A toy dinosaur's lower jaw holds 20 ml of bubble solution, in which a turning wheel dips its rings. Design the jaw's trough. It must not leak, must keep its fill on a 10° slope, and must calm the liquid when the toy bumps.

Zero: the jaw's lip level, on the centre line; y forward, z up.
- Wheel: 45 mm across, in the plane y = -1, rings 2.4 mm thick, axis at z = 3. Its 4.8 mm hub passes over the trough's rear.
- Mouth wall: front face at y = -5.5, with slots |x| 13.9 to 20.1, z -1.6 to 0.1.
- A flat roof plate, 1.3 mm thick, will lie inside. Its top is at z = -1.6 at y = 0 and rises forward by 3°.
- A row of teeth, 4.5 mm wide on a 28.5 mm radius, sits on the front rim.
- The jaw's inner surface is given; close the gap to it.

Annual quantity: 100,000.

A joint below the liquid would be a leak waiting to happen, so the bowl is one seamless ABS moulding, drawn upward, with 1.3 mm walls.

It is a round bowl of 29.5 mm radius, cut flat against the mouth wall. The rings reach 19.5 mm below the lip and the floor lies at 21.4 mm, which leaves 1.9 mm under them. Large rounded corners keep the liquid near the wheel as the level falls.

On a slope the rear is the risk, since the teeth already raise the front rim. A curb 1.5 mm high carries that rim on round the back. It dips in a round saddle that leaves 1 mm under the wheel's hub, and the saddle is the lowest point of the edge.

Two baffles part the wheel's well from the front of the bowl, with a 3 mm gap between them, and a third divides the front lengthways. They slow the surge and support the roof plate. A 1.5 mm flange closes the gap to the jaw, and two lugs enter the wall's slots.

The part in CadQuery (millimetres):

```python
"""Trough, drawn from the brief's zero.

BODY, MOUTH, BOWL_Y and LOWER_LIP count from the toy's own zero, from which the brief's lies at (0, 47, 151).
The wand is the wheel, the tongue is the roof plate, and the gum is the strip that carries the teeth.
"""

import math
import cadquery as cq

WALL = 1.7  # of the toy's outer shell, which forms the jaw
LEAN = 0.035  # draft of a skin at its parting line
BODY = (
    (0, 23, 46.5, 41.5, 45, 38, 0, 2.8, 1),  # hips
    (0, 20.5, 82, 38, 44.5, 36.5, 6, 1.8, 20),  # chest and back
    (0, -13, 40.5, 32.5, 40, 25.5, -34, 2.1, 18),  # rump
    (0, -46, 56, 17, 21, 13.5, -42, 2, 20),  # root of the tail
    (0, -60, 70.5, 8, 13, 7.5, -32, 2, 14),  # tail
    (0, -69.5, 76.3, 5.2, 7, 4.4, -8, 2, 8),  # curl of the tail
    (0, -76, 76.8, 3.3, 4.8, 3.2, 0, 2, 5),  # tail tip
    (0, 40, 25, 28, 25, 15, 0, 3, 8),  # paunch
    (29, 27, 58, 11, 23, 24, 0, 3, 8),  # haunch
    (21, 41, 104, 11, 12, 14, 0, 2.6, 8),  # shoulder
    (61, 27, 50, 20, 70, 70, 0, 4, -3),  # seat of the leg
    (51.5, 50, 104, 20, 32, 30, 0, 4, -4),  # seat of the arm
    (0, 28.5, 117.5, 28.5, 26.5, 22, 0, 2.2, 16),  # neck
    (0, 15, 157.5, 45, 40.5, 36, -35, 2.7, 14),  # skull
    (0, 28, 148, 41, 28, 22, 0, 2.5, 10),  # cheeks
    (0, 47, 147, 34, 32.5, 24, 0, 2.5, 10),  # lower jaw
    (0, 46, 166, 33, 32, 20, 0, 2.3, 10),  # corners of the mouth
    (0, 47, 180, 33.5, 33.5, 18, 0, 2.3, 12),  # snout
    (0, 67, 190, 11, 9, 5.5, -25, 2, 10),  # nose
    (0, 19, 186, 33, 24, 11.5, 0, 2.6, 8),  # pate
    (29.5, 13, 191, 11.5, 21, 12, -5, 2.2, 14),  # brow
    (0, 16, 195, 11, 21, 7.5, 1, 2, 14),  # crest
    (0, -13, 184, 7, 6.5, 7, 0, 2, 6),  # upper knob
    (0, -19, 175.5, 5, 4, 4, 0, 2, 4),  # lower knob
)
LEAST_DRAFT = 0.55
PLATE = 1.5  # wall of the inner mouldings
PLAY = 0.1  # between the curb and each end of the gum
LOWER_LIP = 151

MOUTH = cq.Plane(origin=(0, 40, 154), xDir=(1, 0, 0), normal=(0, -1, 0))
BOWL_Y, BOWL_R, BOWL_DEPTH, BOWL_CORNER, BOWL_WALL, LUG_X, LUG_W = 47, 29.5, 22.7, 13.5, 1.3, 14, 6
CURB_H, SADDLE_D = 1.5, 6.8  # a curb carries the lower gum on round the rear of the bowl, which keeps its fill on a slope; it dips under the wand's hub
BAFFLE_Y = 4.2
BAFFLE_GAP = 3
TONGUE_T = 1.3
TONGUE_SLOPE = 3
TONGUE = cq.Location((0, 0, -1.6), (TONGUE_SLOPE, 0, 0))  # its top, in the trough
TOOTH_D = 4.2
GUM_R = 28.5
GUM_W, GUM_END = TOOTH_D + 0.3, 5  # the gum's width, and the angle at which it ends


def depth(masses, point):
    """How far a point lies outside the blend of the masses."""
    d = None
    for x, y, z, a, b, c, tilt, n, blend in masses:
        sin, cos = math.sin(math.radians(tilt)), math.cos(math.radians(tilt))
        dx, dy, dz = point[0] - x, point[1] - y, point[2] - z
        u, v, w = abs(dx) / a + 1e-9, abs(dy * cos + dz * sin) / b, abs(dz * cos - dy * sin) / c
        r = (u**n + v**n + w**n) ** (1 / n)
        e = (r - 1) / math.hypot((u / r) ** (n - 1) / a, (v / r) ** (n - 1) / b, (w / r) ** (n - 1) / c)
        way, k = math.copysign(1, blend), abs(blend)
        d = e if d is None else way * (min(way * d, e) - max(1 - abs(way * d - e) / k, 0) ** 3 * k / 6)
    return d + LEAN * abs(point[0])


def reach(masses, start, way, inset, r=2.0):
    """How far it is from a point inside, along a unit vector, to the face that lies inset under the skin."""
    low, high, step = 0.0, 120.0, math.copysign(0.01, way[0])
    for _ in range(40):
        p = [s + w * r for s, w in zip(start, way)]
        d = depth(masses, p)
        slope = [(depth(masses, [v + step * (i == k) for k, v in enumerate(p)]) - d) / step for i in range(3)]
        miss = d + inset * min(max(math.hypot(*slope), 0.6), 1.1)
        if abs(miss) < 0.002:
            break
        low, high = (low, r) if miss > 0 else (r, high)
        r -= miss / max(sum(s * w for s, w in zip(slope, way)), 0.3)
        r = r if low < r < high else (low + high) / 2
    return r


def fitted(start, angles):
    """Points (x, y) from the start, one at each angle, that lie just clear of the inside of the right shell."""
    points = []
    for angle in angles:
        way = (math.cos(math.radians(angle)), math.sin(math.radians(angle)), 0)
        r = reach(BODY, start, way, WALL + 0.35)
        points.append((way[0] * r, way[1] * r))
    return points


def jaw_plan(start):
    """The points of the curve that closes a jaw, forward from the start."""
    right = fitted(start, [*range(0, 90, 10), 89.9])
    return right[:-1] + [(0, right[-1][1])] + [(-x, y) for x, y in right[-2::-1]]


FAR = 60  # beyond the skin
back = MOUTH.origin.y + PLATE - BOWL_Y


def bowl(inset):
    r, floor, rear = BOWL_R - inset, inset - BOWL_DEPTH, back + inset
    whole = (
        cq.Workplane("XZ")
        .polyline([(0, 0), (r, 0), (r - 0.9, floor), (0, floor)])
        .close()
        .revolve(360, (0, 0), (0, 1))
        .edges("<Z")
        .fillet(BOWL_CORNER - inset)
    )
    h = BOWL_DEPTH + 1
    front = (
        cq.Workplane("YZ")
        .polyline([(rear, 0), (FAR, 0), (FAR, -h), (rear + h * math.tan(math.radians(LEAST_DRAFT)), -h)])
        .close()
        .extrude(FAR, both=True)
    )
    return whole.intersect(front)


def curb():
    """It stands on the bowl's wall, from one end of the lower gum round the rear to the other."""
    end = GUM_R * math.sin(math.radians(GUM_END)) - GUM_W / 2 - PLAY
    outer, inner = (
        cq.Workplane("XY")
        .circle(BOWL_R - inset)
        .extrude(CURB_H)
        .intersect(cq.Workplane("XY", origin=(-FAR, back + inset, 0)).box(2 * FAR, end - back - inset, CURB_H, centered=False))
        for inset in (0, BOWL_WALL)
    )
    return outer.cut(inner)


def wand_saddle():
    """Room for the wand's hub, over the bowl's rear wall."""
    return (
        cq.Workplane("XZ", origin=(0, MOUTH.origin.y - BOWL_Y, MOUTH.origin.z - LOWER_LIP))
        .circle(SADDLE_D / 2)
        .extrude(-(2 * PLATE + BOWL_WALL))
    )


def baffle(x0, x1, y0, y1):
    """A wall in the bowl, of the given plan at the top, that widens toward the floor."""
    spread = 2 * BOWL_DEPTH * math.tan(math.radians(LEAST_DRAFT))
    return (
        cq.Workplane("XY", origin=((x0 + x1) / 2, (y0 + y1) / 2, -BOWL_DEPTH))
        .rect(x1 - x0 + spread, y1 - y0 + spread)
        .extrude(BOWL_DEPTH, taper=LEAST_DRAFT)
    )


plans = [
    (-FAR, -BAFFLE_GAP / 2, BAFFLE_Y, BAFFLE_Y + 1),
    (BAFFLE_GAP / 2, FAR, BAFFLE_Y, BAFFLE_Y + 1),
    (-0.5, 0.5, BAFFLE_Y + 1 + BAFFLE_GAP, FAR),
]
tongue_room = (
    cq.Workplane("XY", origin=(-2 * FAR, -FAR, -TONGUE_T))
    .box(4 * FAR, 3 * FAR, FAR + TONGUE_T, centered=False)
    .val()
    .moved(TONGUE)
)
hollow = bowl(BOWL_WALL)
for plan in plans:
    hollow = hollow.cut(baffle(*plan).cut(tongue_room))  # the tongue lies on them

lug = cq.Workplane("XY", origin=(LUG_X, back - PLATE, -PLATE)).box(LUG_W, PLATE, PLATE, centered=False)

result = (
    cq.Workplane("XY", origin=(0, back, 0))
    .spline(jaw_plan((0, back + BOWL_Y, LOWER_LIP - PLATE / 2)))
    .close()
    .extrude(-PLATE)
    .union(bowl(0))
    .cut(hollow)
    .union(curb())
    .cut(wand_saddle())
    .union(lug)
    .union(lug.mirror("YZ"))
)
```
